This is the fixed outer body of a robot joint reducer. Heights run from the face that seats on the arm casting, positive toward the output.

The casting has a 160 H7 bore and M8 threads on a 176 mm circle, at 0, ±15, ±29, ±43 and ±57° from the long axis, at both ends. Ribs leave 180 mm across the short axis. An O-ring, 152 × 3, seals in the bore. Two bearing outer rings, 150 × 16, start at -11.5 and 22.8. Between them stand forty 5.998 mm pins on a 140 circle, one at 4.775°; steel discs sweep 139 mm inside them, with microns of play. A 155 × 8 lip seal sits from 39.5 to 47.5. The inside is greased and warms by 40 K.

It takes 1,250 N m of torque and 1,600 N m of tilting. Two M8 screws must jack it out. We need 4,000 a year.

Play of a few microns between pins and steel discs rules out aluminium, which would grow about 0.03 mm more at the pins when warm. Ductile iron stays close to steel and casts well.

The blank is sand-cast with a thick inner ring. Pin seats are reamed as whole 6 mm holes, then the ring is bored to 139.5 mm. That leaves grooves open to the discs, with 0.25 mm between ring and discs. The bearing seats, 149.97 mm for a press fit, are ground true to the grooves.

The flange is 189 mm across, the bolt circle plus a 13 mm screw head. Flats at 162 mm clear heads and ribs. The O-ring groove is 155.2 mm across, so the 3 mm cord is squeezed into 2.4 mm; 2.6 mm of wall remains behind it. The jacking threads sit at 7.5°, between two screw holes. Bearing seats, seal bore and pin grooves have lead-ins.

The model, in FreeCAD:

```python
"""Housing. Z points toward the output; z = 0 lies 16.5 mm below the face that seats on the arm casting."""

from math import cos, radians, sin, sqrt, tan
import FreeCAD as App
import Part
from FreeCAD import Vector

flange_d = 189
flange_z = 16.5
flange_t = 17.5
across_flats = 162
flat_edge = 0.3  # both long edges of each flat are broken
flat_edge_from, flat_edge_r = 13, 4.7  # the upper break runs out this far from the flat's middle, clear of the barrel
barrel_d = 161.5
barrel_top = 64
barrel_root_r = 0.8
spigot_d = 160  # h7 pilot in the arm casting
spigot_lead = 3
edge = 0.5  # broken edges and lead-ins
bolt_circle = 176
bolt_d = 9  # ISO 273 clearance for M8
bolt_mouth_d = 9.4  # only broken, so that a cap screw bears on 50 mm2 of bare iron
bolt_angles = (-57, -43, -29, -15, 0, 15, 29, 43, 57)
jack_d = 8  # M8 jacking threads
jack_mouth_d = 8.6
jack_angle = 7.5
o_groove_z, o_groove_w, o_groove_d = 11, 4, 155.2
o_groove_edge = 0.2  # ISO 3601-2: broken, so that it doesn't nick the ring
seal_d, seal_w = 155, 8
seal_lead, seal_lead_angle = 1.5, 20  # DIN 3760 lead-in of the seal's bore
pins = 40
pin_circle = 140
pin_groove_d = 6  # reamed, and the bearing seats ground true to them
ring_bore = 139.5
ring_z = 21
disc_t = 9
disc_gap = 0.1
lobes = pins - 1
lobe_phase = 90 / lobes  # the discs' lobes stand a quarter pitch off the discs' own crank bores, so that one disc, turned over, serves as the other
ring_w = 2 * disc_t + 3 * disc_gap
ring_top = ring_z + ring_w
main_d = 150
main_w = 16
housing_seat_d = main_d - 0.03  # N7
housing_z = ring_z - main_w
carrier_angle = 103.5
crank_angle = 24.5
O, X, Y, Z = Vector(0, 0, 0), Vector(1, 0, 0), Vector(0, 1, 0), Vector(0, 0, 1)


def polar(r, angle):
    return r * cos(radians(angle)), r * sin(radians(angle))


seal_mouth_d = seal_d + 2 * seal_lead * tan(radians(seal_lead_angle))
bolt_spots = [polar(bolt_circle / 2, a + half) for half in (0, 180) for a in bolt_angles]
jack_spots = [polar(bolt_circle / 2, jack_angle + half) for half in (0, 180)]
pin_phase = ((crank_angle + lobes * (carrier_angle + lobe_phase)) / pins) % (360 / pins)
pin_angles = [pin_phase + k * 360 / pins for k in range(pins)]


def half_section(points, chamfers=(), fillets=()):
    """A section to revolve about Z, from (radius, height) corners; chamfers and fillets are (corner number, size), at square corners."""
    chamfers, fillets = dict(chamfers), dict(fillets)
    points = [Vector(r, 0, z) for r, z in points]
    runs = []
    for k, corner in enumerate(points):
        size = chamfers.get(k, fillets.get(k, 0))
        back = (points[k - 1] - corner).normalize() * size
        ahead = (points[(k + 1) % len(points)] - corner).normalize() * size
        runs.append((corner + back, corner + (back + ahead) * (1 - sqrt(0.5)), corner + ahead))
    edges = []
    for k, (start, middle, end) in enumerate(runs):
        if k in chamfers:
            edges.append(Part.LineSegment(start, end).toShape())
        elif k in fillets:
            edges.append(Part.Arc(start, middle, end).toShape())
        edges.append(Part.LineSegment(end, runs[(k + 1) % len(runs)][0]).toShape())
    return Part.Face(Part.Wire(edges))


flange_top, seal_z = flange_z + flange_t, barrel_top - seal_w
groove_top = o_groove_z + o_groove_w
corners = [
    (housing_seat_d / 2, housing_z), (spigot_d / 2, housing_z),
    (spigot_d / 2, o_groove_z), (o_groove_d / 2, o_groove_z), (o_groove_d / 2, groove_top), (spigot_d / 2, groove_top),
    (spigot_d / 2, flange_z), (flange_d / 2, flange_z), (flange_d / 2, flange_top), (barrel_d / 2, flange_top),
    (barrel_d / 2, barrel_top), (seal_mouth_d / 2, barrel_top), (seal_d / 2, barrel_top - seal_lead), (seal_d / 2, seal_z), (housing_seat_d / 2, seal_z),
    (housing_seat_d / 2, ring_top), (ring_bore / 2, ring_top), (ring_bore / 2, ring_z), (housing_seat_d / 2, ring_z)]
chamfers = [(1, spigot_lead), (2, o_groove_edge), (5, o_groove_edge), *((k, edge) for k in (0, 7, 8, 10, 14, 17))]
housing = half_section(corners, chamfers, [(9, barrel_root_r)]).revolve(O, Z, 360)
housing = housing.rotated(O, Z, pin_angles[8])  # the seam falls in a pin groove and on a flat, so that it splits no face

# two flats
housing = housing.common(Part.makeBox(2 * flange_d, across_flats, barrel_top, Vector(-flange_d, -across_flats / 2, 0)))

# their lower edges
lower_edges = []
for y in (-across_flats / 2, across_flats / 2):
    x = -flange_d / 2
    diamond = Part.makePolygon([
        Vector(x, y + flat_edge, flange_z), Vector(x, y, flange_z + flat_edge),
        Vector(x, y - flat_edge, flange_z), Vector(x, y, flange_z - flat_edge),
        Vector(x, y + flat_edge, flange_z)])
    lower_edges.append(Part.Face(diamond).extrude(Vector(flange_d, 0, 0)))
housing = housing.cut(lower_edges)

# their upper edges, to both sides of the barrel
slot_y, slot_z = across_flats / 2 + flat_edge_r - flat_edge, flange_top - 2 * flat_edge
floor_r = flat_edge_r - 2 * flat_edge
slot_start = Vector(flat_edge_from, slot_y, slot_z)
slot_end = Part.makeCone(floor_r, flat_edge_r, 2 * flat_edge, slot_start, Z, 180).rotated(slot_start, Z, 90)
slot_section = Part.makePolygon([
    Vector(flat_edge_from, slot_y - floor_r, slot_z), Vector(flat_edge_from, slot_y + floor_r, slot_z),
    Vector(flat_edge_from, slot_y + flat_edge_r, flange_top), Vector(flat_edge_from, slot_y - flat_edge_r, flange_top),
    Vector(flat_edge_from, slot_y - floor_r, slot_z)])
slot = Part.Face(slot_section).extrude(Vector(flange_d / 2 - flat_edge_from, 0, 0)).fuse(slot_end)
slots = [slot, slot.mirror(O, X)]
slots += [s.mirror(O, Y) for s in slots]
housing = housing.cut(slots)

# pin grooves, each drawn at -X with its seam toward the open bore
pin_spot = Vector(-pin_circle / 2, 0, ring_z)
groove = Part.makeCylinder(pin_groove_d / 2, ring_w, pin_spot)
housing = housing.cut([groove.rotated(O, Z, a + 180) for a in pin_angles])
# their lead-ins
lead_in = Part.makeCone(pin_groove_d / 2 + edge, pin_groove_d / 2 - edge, 2 * edge, pin_spot)
housing = housing.cut([lead_in.rotated(O, Z, a + 180) for a in pin_angles])

for spots, d, mouth_d in ((bolt_spots, bolt_d, bolt_mouth_d), (jack_spots, jack_d, jack_mouth_d)):
    holes = [Part.makeCylinder(d / 2, flange_t, Vector(x, y, flange_z)) for x, y in spots]
    housing = housing.cut(holes)
    mouths = [Part.makeCone(mouth_d / 2, 0, mouth_d / 2, Vector(x, y, flange_top), -Z) for x, y in spots]
    # no burr stands on the seating face
    mouths += [Part.makeCone(mouth_d / 2, 0, mouth_d / 2, Vector(x, y, flange_z), Z) for x, y in spots]
    housing = housing.cut(mouths)

result = housing
Part.show(result)
```
